A 100 W servo motor drives a robot's wrist by a toothed belt, 300 mm long, over two equal pulleys of 24 teeth at 3 mm pitch with 26 mm flanges. The motor needs a carrier that lets the belt be put on and tightened. Distances count from the driven pulley's axis. The carrier lies on two flat rails, each 11 mm wide, on both sides of a 44 mm opening into which the motor hangs; the rails run from a wall at 82 mm to 166 mm, and the opening starts at 86 mm. Each rail has two M4 threads, at 97 and 127 mm, 27 mm from the centre line. The motor has a 30 mm pilot, 3 mm high, and two M4 holes on a 46 mm circle. A fixed block from 148 to 159 mm holds an M3 adjusting screw, 25 mm long, on the centre line, 3.5 mm above the rails; its head bears on the block's far face. Pulleys start 14.6 mm above the rails. 300 a year.

Equal pulleys take 72 mm of the belt, so the centres stand (300 − 72) / 2 = 114 mm apart. The motor must move in to let the belt over the flanges, and out to tighten it.

I mill a plate of 52 by 65 by 7 mm from 6061, with a 30 mm bore for the pilot. Four slots, 4.5 mm wide and 12.5 mm long, lie over the middle of the rails. They let the plate move 6 mm in and 2 mm out from its nominal place.

The adjusting screw pulls on an M3 thread in the plate's end, at half its thickness. That is why the plate is 7 mm thick: it leaves 2 mm of metal on each side of the thread. The thread runs right through into the pilot bore, 13 mm long, and is deburred there. The screw stands 25 − 17 = 8 mm deep in it at the nominal place, so in a blind thread of 9 mm it would jam after 1 mm of the 2 mm outward. At 2 mm out it stands 10 mm deep, and its tip stays 3 mm short of the bore. The motor's two M4 threads run right through. With the heads of its M4 screws the plate is 11 mm high, 3.6 mm below the pulleys.

The part in FreeCAD (millimetres):

```python
"""Motor plate of J5, the wrist's belt-driven joint.

y counts from the driven pulley's axis, and z from the centre line; x is the height, with the rails at x = 42.
"""

import math
import FreeCAD as App
import Part
from FreeCAD import Vector

X, Y = Vector(1, 0, 0), Vector(0, 1, 0)
BELT_SPAN = 114
LEDGE_X = 42
LEDGE_HALF = 33
SLIDE_THICK = 7
SLIDE_Y = (90, 142)

MOTOR_PILOT = 30
MOTOR_PITCH = 46
J5_MOTOR_AT = Vector(LEDGE_X, BELT_SPAN, 0)
J5_MOTOR_SCREW_M = 4
J5_MOTOR_SCREWS = [J5_MOTOR_AT + Vector(0, math.cos(math.radians(a)), math.sin(math.radians(a))) * (MOTOR_PITCH / 2) for a in (45, 225)]
SLIDE_SCREWS = [Vector(LEDGE_X, y, z) for y in (97, 127) for z in (-27, 27)]
TENSION_SCREW_M = 3
TENSION_THREAD = SLIDE_Y[1] - BELT_SPAN - MOTOR_PILOT / 2 + 1  # right through into the pilot bore, and 1 past its round wall
SLIDE_TRAVEL = (6, 2)


def slot(p, radius=2.25):
    """A slot through the plate, for a screw at p that travels along y."""
    low, high = p.y - SLIDE_TRAVEL[1], p.y + SLIDE_TRAVEL[0]
    a, b = Vector(p.x, low, p.z - radius), Vector(p.x, high, p.z - radius)
    c, d = Vector(p.x, high, p.z + radius), Vector(p.x, low, p.z + radius)
    wire = Part.Wire([
        Part.LineSegment(a, b).toShape(),
        Part.Arc(b, Vector(p.x, high + radius, p.z), c).toShape(),
        Part.LineSegment(c, d).toShape(),
        Part.Arc(d, Vector(p.x, low - radius, p.z), a).toShape(),
    ])
    return Part.Face(wire).extrude(X * SLIDE_THICK)


half = LEDGE_HALF - 0.5
plate = Part.makeBox(SLIDE_THICK, SLIDE_Y[1] - SLIDE_Y[0], 2 * half, Vector(LEDGE_X, SLIDE_Y[0], -half))
plate = plate.makeFillet(4, [e for e in plate.Edges if e.BoundBox.XLength > SLIDE_THICK - 0.01])

cuts = [Part.makeCylinder(MOTOR_PILOT / 2, SLIDE_THICK, J5_MOTOR_AT, X)]
cuts += [slot(p) for p in SLIDE_SCREWS]
cuts += [Part.makeCylinder(J5_MOTOR_SCREW_M / 2, SLIDE_THICK, p, X) for p in J5_MOTOR_SCREWS]
cuts.append(Part.makeCylinder(TENSION_SCREW_M / 2, TENSION_THREAD, Vector(LEDGE_X + SLIDE_THICK / 2, SLIDE_Y[1], 0), -Y))
for tool in cuts:
    plate = plate.cut(tool)

result = plate.removeSplitter()
Part.show(result)
```
